A camera head turns itself by walking a motor pinion round a gear on a fixed spindle. That gear is your part. It must hold in normal use and slip at about 1.1 N m, so that a knock spares the motor.

Measured forward from the rear bearing's front face:

- the spindle is 20 mm thick, with a flat for the pressure plate from 15.5 mm on;
- the bearing's inner ring is 23.8 mm across at its face, and a circlip with a 29 mm bore surrounds the first 1.2 mm;
- the pinion has 16 teeth of module 0.9, from 13 to 18 mm, with its axis 28.8 mm from the spindle's;
- a keyed pressure plate, 36 mm across, bears on the gear at 16.5 mm with 300 N.

The space is dry and lightly greased. It turns at 5 rpm. 150 a year.

The gear is also half of a friction clutch, so the material has to rub on steel without seizing. Brass does, and it turns and hobs easily.

Centres of 28.8 mm with 16 teeth give 48 teeth and a 3:1 ratio. The teeth are 3.5 mm wide. At slip they carry 1.1 / 0.0216 = 51 N, or about 40 MPa at the root.

A sleeve carries the plate's force back to the bearing. At 23.5 mm it touches only the inner ring and clears the circlip. The bore is 20.03 mm, so the gear can turn on the spindle when it slips.

It rubs at both ends, at mean radii of about 14 and 11 mm. With 300 N, 1.1 N m needs a friction of 1.1 / (300 × 0.025) = 0.15, plausible for lightly greased brass; the slip torque must be measured.

The part in build123d (millimetres):

```python
"""Sun gear. Z runs forward along the spindle, and the rear bearing's front face lies at z = 61."""

import math
from collections import namedtuple
from build123d import *

Z = Vector(0, 0, 1)
CUT = Mode.SUBTRACT
SIGNS = (1, -1)
LEAD_IN = 0.4
TIGHT = 0.01  # one ring of each bearing is tight by so much, and the other free by as much, so that nothing is pressed through the balls


class Bearing(namedtuple("Bearing", "bore outside width")):
    @property
    def seat(self):  # N7
        return self.outside - TIGHT

    @property
    def free_seat(self):  # H7
        return self.outside + TIGHT

    @property
    def journal(self):  # k6
        return self.bore + TIGHT

    @property
    def free_journal(self):  # g6
        return self.bore - TIGHT


B6804 = Bearing(20, 32, 7)
ROLL_BEARINGS = (54, 89.5)
ROLL_MODULE = 0.9
SUN_TEETH = 48
FINE_BACKLASH = 0.06
SUN_FROM = 74
SUN_TO = 77.5
SUN_HUB_D = 23.5


def stand(origin, z_dir, x_dir=None):
    """A place at origin whose Z points along z_dir."""
    return Location(Plane(origin, x_dir=x_dir, z_dir=z_dir))


def on(outward, points):
    """Places for holes that open toward outward."""
    return Locations(*[stand(p, outward) for p in points])


def polar(radius, angle):
    return radius * math.cos(math.radians(angle)), radius * math.sin(math.radians(angle))


def half_section(points):
    """The face that is revolved about Z: corners (diameter, z), or (diameter, z, chamfer)."""
    spots, outline = [Vector(p[0] / 2, 0, p[1]) for p in points], []
    for k, (p, here) in enumerate(zip(points, spots)):
        near = spots[k - 1], spots[(k + 1) % len(spots)]
        outline += [here + (q - here).normalized() * p[2] for q in near] if len(p) > 2 and p[2] else [here]
    return Face(Wire.make_polygon(outline))


def hole(*steps):
    """Takes a round hole out at the current places: corners (diameter, depth) from the mouth inward."""
    outline = [(0, -steps[0][1]), *[(d, -deep) for d, deep in steps]] + ([(0, -steps[-1][1])] if steps[-1][0] else [])
    add(Solid.revolve(half_section(outline), 360, Axis.Z), mode=CUT)


def seat(d, depth, *further):
    """A bore with its lead-in."""
    hole((d + 2 * LEAD_IN, 0), (d, LEAD_IN), (d, depth), *further)


def tooth_flank(module, teeth, backlash):
    """(radius, half the tooth's angle) from the root to the tip of a 20 degree involute."""
    involute = lambda a: math.tan(a) - a
    pitch = module * teeth / 2
    base, root, tip = pitch * math.cos(math.radians(20)), pitch - 1.25 * module, pitch + module
    half = lambda r: (math.pi * module / 2 - backlash) / (2 * pitch) + involute(math.radians(20)) - involute(math.acos(min(base / r, 1)))
    start = max(base, root)
    radii = [root] * (base > root) + [start + (tip - start) * f for f in (0, 0.15, 0.4, 0.7, 1)]
    return [(r, math.degrees(half(r))) for r in radii]


def gear_outline(module, teeth, backlash, z=0):
    """A spur gear's section, with a tooth on +X."""
    flank, step, edges = tooth_flank(module, teeth, backlash), 360 / teeth, []
    at = lambda r, a: Vector(*polar(r, a), z)
    for k in range(teeth):
        for s in SIGNS:
            spots = [at(r, k * step + s * a) for r, a in flank]
            edges += [Edge.make_spline(spots[-5:])] + [Edge.make_line(*spots[:2])] * (len(spots) > 5)
        (root, foot), (tip, land) = flank[0], flank[-1]
        edges.append(Edge.make_three_point_arc(at(tip, k * step - land), at(tip, k * step), at(tip, k * step + land)))
        edges.append(Edge.make_three_point_arc(at(root, k * step + foot), at(root, (k + 0.5) * step), at(root, (k + 1) * step - foot)))
    return Face(Wire(edges))


def spur_teeth(module, teeth, backlash, z_from, z_to):
    extrude(gear_outline(module, teeth, backlash, z_from), z_to - z_from, dir=Z)


back = ROLL_BEARINGS[0] + B6804.width
with BuildPart() as gear:
    revolve(half_section([(0, back), (SUN_HUB_D, back), (SUN_HUB_D, SUN_FROM), (0, SUN_FROM)]), Axis.Z)
    spur_teeth(ROLL_MODULE, SUN_TEETH, FINE_BACKLASH, SUN_FROM, SUN_TO)
    with on(-Z, [(0, 0, back)]):
        seat(B6804.bore + 0.03, SUN_TO - back)

result = gear.part
```
